Between a robot's skull and its dark visor runs a light band that frames the face and carries the visor. Datum: the nod axis, x forward, z up. The head is an oval 146 mm wide, tilted back 25°, and all three pieces share its surface.

In side view (x, z), the skull ends 0.3 mm behind a line by (91, −84), (40, −4), (12, 66), (−22, 118), (−62, 160), with corner radii of 80, 120 and 80 mm. The visor, 2.5 mm thick, begins at a line by (103, −84), (53, 0), (33, 70), (10, 128), (−20, 175), with radii of 100, 200 and 80 mm; it is glued on.

Tabs on the skull lie 3.4 mm under the surface, with holes for 2.9 mm tapping screws at x 14, z 84 on both sides. The neck's collar, about 78 mm across, must stay clear when the head nods 30° forward. Indoor display; 100 a year.

The two lines leave a closed loop, about 12 mm wide at the jaw and 38 mm at the crown, curved in every direction. Printing in PA12 makes it in one piece without a mould, and paint gives it its light colour.

I keep the wall at 2.5 mm, the same as the visor, so that the glued edges meet over their full thickness. The front edge follows the visor's line with 0.05 mm for the joint.

One screw on each side holds the band to the skull's tab. It has a 3.4 mm hole, with a 6.5 mm flat at 72.5 mm from the middle to seat the head on the curved surface. The 2.5 mm wall alone would stand 0.9 mm clear of the tab, so the screw would pull the band in and leave a step to the skull. Each hole therefore has a boss inside the wall, 8 mm across and 0.8 mm high, to bear on the tab. The 0.1 mm left between them lets the band slide on from the front.

The chin is cut away in one step, which leaves the loop about 8 mm wide in the middle. The program's throat opening below z −14 ends at x 62, short of the band, which starts at about x 69 under the chin. A 79 mm round cut, tilted 30° forward from straight down, makes room for the collar at a full nod.

The model, in FreeCAD:

```python
"""Head band."""

import math
import FreeCAD as App
import Part
from FreeCAD import Vector

Y = Vector(0, 1, 0)
BOTH = (1, -1)
FAR = 500
RANGE = {"neck pitch": (-30, 30)}
CLEAR = {3: 3.4}
SKIN = 2.5
HEAD_AT, HEAD_TILT = (30, 0, 60), -25
HEAD_ROWS = [(-120, 0, 18, 8, 2), (-115, -12, 29, 20, 2), (-104, -26, 41, 33, 2.1), (-85, -44, 54, 46, 2.2), (-50, -70, 70, 62, 2.3), (0, -86, 80, 73, 2.3), (40, -85, 74, 72, 2.3),
             (70, -73, 56, 60, 2.2), (90, -54, 33, 42, 2.1), (101, -34, 12, 23, 2), (105, -19, -3, 8, 2)]
VISOR_EDGE = [(103, -84), (53, 0, 100), (33, 70, 200), (10, 128, 80), (-20, 175)]
BAND_EDGE = [(91, -84), (40, -4, 80), (12, 66, 120), (-22, 118, 80), (-62, 160)]
BAND_SCREW, BAND_SEAT = (14, 84), 72.5


def polar(r, degrees):
    return r * math.cos(math.radians(degrees)), r * math.sin(math.radians(degrees))


def outline(*corners):
    """A face through corners (x, z) or (x, z, radius), at y = -FAR."""
    points, runs = [Vector(c[0], -FAR, c[1]) for c in corners], []
    for k, (c, p) in enumerate(zip(corners, points)):
        if len(c) < 3:
            runs.append([p])
            continue
        a, b = (points[k - 1] - p).normalize(), (points[(k + 1) % len(points)] - p).normalize()
        r, half = c[2], a.getAngle(b) / 2
        runs.append([p + a * (r / math.tan(half)), p + (a + b).normalize() * (r / math.sin(half) - r), p + b * (r / math.tan(half))])
    return joined(runs)


def joined(runs):
    edges = []
    for run, following in zip(runs, runs[1:] + runs[:1]):
        if len(run) == 3:
            edges.append(Part.Arc(*run).toShape())
        if (following[0] - run[-1]).Length > 1e-6:
            edges.append(Part.LineSegment(run[-1], following[0]).toShape())
    return Part.Face(Part.Wire(edges))


def pads(d, at, a, b):
    """Round bars along Y through (x, z), from level a to level b on both sides of the middle."""
    return [Part.makeCylinder(d / 2, b - a, Vector(at[0], side * a, at[1]), Y * side) for side in BOTH]


def section(z, x0, x1, half, n):
    """A full oval across z; n = 2 is an ellipse, 4 nearly square."""
    power = lambda v: math.copysign(abs(v) ** (2 / n), v)
    fine = [Vector((x0 + x1) / 2 - (x1 - x0) / 2 * power(math.cos(t)), half * power(round(math.sin(t), 12)), z) for t in (k * math.pi / 200 for k in range(401))]
    run = [0]
    for a, b in zip(fine, fine[1:]):
        run.append(run[-1] + (b - a).Length)
    points, i = [], 0
    for k in range(24):
        s = run[-1] * k / 24
        while run[i + 1] <= s:
            i += 1
        points.append(fine[i] + (fine[i + 1] - fine[i]) * ((s - run[i]) / (run[i + 1] - run[i])))
    curve = Part.BSplineCurve()
    curve.interpolate(Points=points, PeriodicFlag=True, Parameters=[float(k) for k in range(25)])
    return Part.Wire([curve.toShape()])


def even(rows, count=20):
    """Rows at even steps, on curves that pass through the given ones and never overshoot them."""
    steps = [math.hypot(b[0] - a[0], max(abs(v - u) for u, v in zip(a[1:4], b[1:4]))) for a, b in zip(rows, rows[1:])]
    rates = [[(v - u) / h for u, v in zip(a, b)] for a, b, h in zip(rows, rows[1:], steps)]
    slopes = [rates[0], *([2 * p * q / (p + q) if p * q > 0 else 0 for p, q in zip(a, b)] for a, b in zip(rates, rates[1:])), rates[-1]]
    out = []
    for i in range(count):
        s, k = i * sum(steps) / (count - 1), 0
        while k < len(steps) - 1 and s > steps[k]:
            s, k = s - steps[k], k + 1
        t, h = s / steps[k], steps[k]
        out.append([(1 + 2 * t) * (1 - t) ** 2 * a + t * (1 - t) ** 2 * h * p + t * t * (3 - 2 * t) * b + t * t * (t - 1) * h * q for a, b, p, q in zip(rows[k], rows[k + 1], slopes[k], slopes[k + 1])])
    return out


def skin(rows, wall=0):
    """A smooth solid through the rows. With a wall it is the room inside."""
    rows, moved = even(rows), []
    for k, row in enumerate(rows):
        a, b = rows[max(k - 1, 0)], rows[min(k + 1, len(rows) - 1)]
        slopes = [way * (b[i] - a[i]) / (b[0] - a[0]) for i, way in ((1, -1), (2, 1), (3, 1))]
        rise = wall * math.sin(math.atan(sum(slopes) / 3))
        back, front, side = (wall * math.hypot(1, s) - rise * s for s in slopes)
        moved.append((row[0] + rise, row[1] + back, row[2] - front, row[3] - side, row[4]))
    return Part.makeLoft([section(*row) for row in moved], True, False, False, 8)


def head_body(wall):
    body = skin(HEAD_ROWS, wall)
    body.Placement = App.Placement(Vector(*HEAD_AT), App.Rotation(Y, HEAD_TILT))
    return body


def behind(edge, gap):
    face = outline(*[(x - gap, *rest) for x, *rest in edge], (-FAR, edge[-1][1]), (-FAR, edge[0][1]))
    return face.extrude(Y * (2 * FAR))


inside, room = head_body(SKIN / 2), head_body(SKIN + 0.8)  # 0.1 short of the skull's tabs, so that the band slides on
bosses = [bar.common(inside).cut(room) for bar in pads(8, BAND_SCREW, 60, FAR)]

band = head_body(0).cut(head_body(SKIN))
band = band.common(behind(VISOR_EDGE, 0.05))
band = band.cut(behind(BAND_EDGE, 0))
nod_x, nod_z = polar(1, RANGE["neck pitch"][1] - 90)
band = band.cut(Part.makeCylinder(79 / 2, FAR, Vector(0, 0, 0), Vector(nod_x, 0, nod_z)))  # room for the collar at a full nod
band = band.multiFuse(bosses).removeSplitter()
band = band.cut(Part.makeCylinder(CLEAR[3] / 2, FAR, Vector(BAND_SCREW[0], -100, BAND_SCREW[1]), Y))
for seat in pads(6.5, BAND_SCREW, BAND_SEAT, FAR):
    band = band.cut(seat)

result = band
Part.show(result)
```
